Fifty a year are needed of the outer side wall of a crawler's track frame, 1,700 mm long, reaching from 115 mm below the axle line to 67 mm above it. From the sprocket end, M16 screws hold four roller shafts at 155, 515, 875 and 1,235 mm, 90 mm below the axle line; a grease valve needs hand access at 990 mm, under a cover with two M8 screws 120 mm apart. The idler's axle, at 1,635 mm, rides in a guide block 39.4 mm high whose rear face rests at 1,565 mm and must stop after 30 mm of recoil, while the belt wraps the idler at 135 mm inside radius. At worst one roller carries the 27.5 kN machine, half of it on this wall, in mud and stones.

One flat plate can hold the rollers, guide the idler and stop its recoil, so I laser-cut it from 8 mm S355 and weld it into the frame.

- **Rollers:** 17.5 mm clearance holes take the M16 screws. If a screw bears directly, 13.7 kN on 16 × 8 mm is 107 N/mm².
- **Idler:** an open slot 40 mm high leaves 0.3 mm above and below the block. It ends at 1,535 mm, so its end is the recoil stop.
- **Lower corner:** with the idler back, a square corner would lie 149 mm from its axle and cut into the belt at 135. A 45 mm bevel leaves no point further out than 126 mm.
- **Grease valve:** a window of 84 × 60 mm admits the grease gun. The two cover holes beside it are tapped M8, so no nuts are needed inside the box.

The part in build123d (millimetres):

```python
"""Outer frame wall: the sprocket end lies at y = -715, the axle line at z = 175, and x runs through the plate from its middle."""

import math
from build123d import *

CLEAR = {4: 4.5, 6: 6.6, 8: 9, 10: 11, 12: 13.5, 16: 17.5}  # clearance holes
AXLE_Z = 175
BELT_IN = 135
FRAME_T = 8
FRAME_Y = (-715, 985)
FRAME_Z = (60, 242)
ROLLER_YS, ROLLER_R = (-560, -200, 160, 520), 45
ROLLER_Z = AXLE_Z - BELT_IN + ROLLER_R
IDLER_SLOT_Y = 820
IDLER_SLOT = 40
VALVE_Y = 275
VALVE_SCREW = 60
LEG_YS = (-380, 700)
LEG_Z = 150


def closed(arcs, mode):
    """Adds to the open sketch the face inside a run of (start, middle, end) arcs and the lines between them."""
    edges = []
    for (a, middle, b), after in zip(arcs, arcs[1:] + arcs[:1]):
        if (a - b).length > 1e-6:
            edges.append(Edge.make_three_point_arc(a, middle, b))
        if (b - after[0]).length > 1e-6:
            edges.append(Edge.make_line(b, after[0]))
    face = Face(Wire(edges))
    add(face if face.normal_at().Z > 0 else -face, mode=mode)


def outline(*corners, mode=Mode.ADD):
    """A polygon in the open sketch; a third number rounds that corner."""
    points, arcs = [Vector(c[0], c[1]) for c in corners], []
    for k, (corner, p) in enumerate(zip(corners, points)):
        back, on = (points[k - 1] - p).normalized(), (points[(k + 1) % len(points)] - p).normalized()
        r, half = corner[2] if len(corner) > 2 else 0, math.acos(max(-1, back.dot(on))) / 2
        inward = (back + on).normalized() * (r / math.sin(half) - r) if r else Vector()
        arcs.append((p + back * (r / math.tan(half)), p + inward, p + on * (r / math.tan(half))))
    closed(arcs, mode)


def panel(x0, x1, y0, y1, r=0, mode=Mode.ADD):
    outline((x0, y0, r), (x1, y0, r), (x1, y1, r), (x0, y1, r), mode=mode)


def window(x0, x1, y0, y1, r):
    panel(x0, x1, y0, y1, r, Mode.SUBTRACT)


def holes(d, *points):
    with Locations(*points):
        Circle(d / 2, mode=Mode.SUBTRACT)


VALVE_SCREWS = [(VALVE_Y + s * VALVE_SCREW, AXLE_Z) for s in (-1, 1)]
outer = True

(y0, y1), (z0, z1) = FRAME_Y, FRAME_Z
with BuildPart() as part:
    with BuildSketch(Plane.YZ):
        outline((y0, z0), (y1 - 45, z0), (y1, z0 + 45), (y1, z1), (y0, z1))
        window(IDLER_SLOT_Y, y1 + 10, AXLE_Z - IDLER_SLOT / 2, AXLE_Z + IDLER_SLOT / 2, 0)
        holes(CLEAR[16], *[(y, ROLLER_Z) for y in ROLLER_YS])
        if outer:
            window(VALVE_Y - 42, VALVE_Y + 42, AXLE_Z - 30, AXLE_Z + 30, 10)
            holes(8, *VALVE_SCREWS)
        else:  # only the frame's inner wall, which is not made here, has these holes
            holes(14, *[(y, LEG_Z) for y in LEG_YS])
    extrude(amount=FRAME_T / 2, both=True)

result = part.part
```
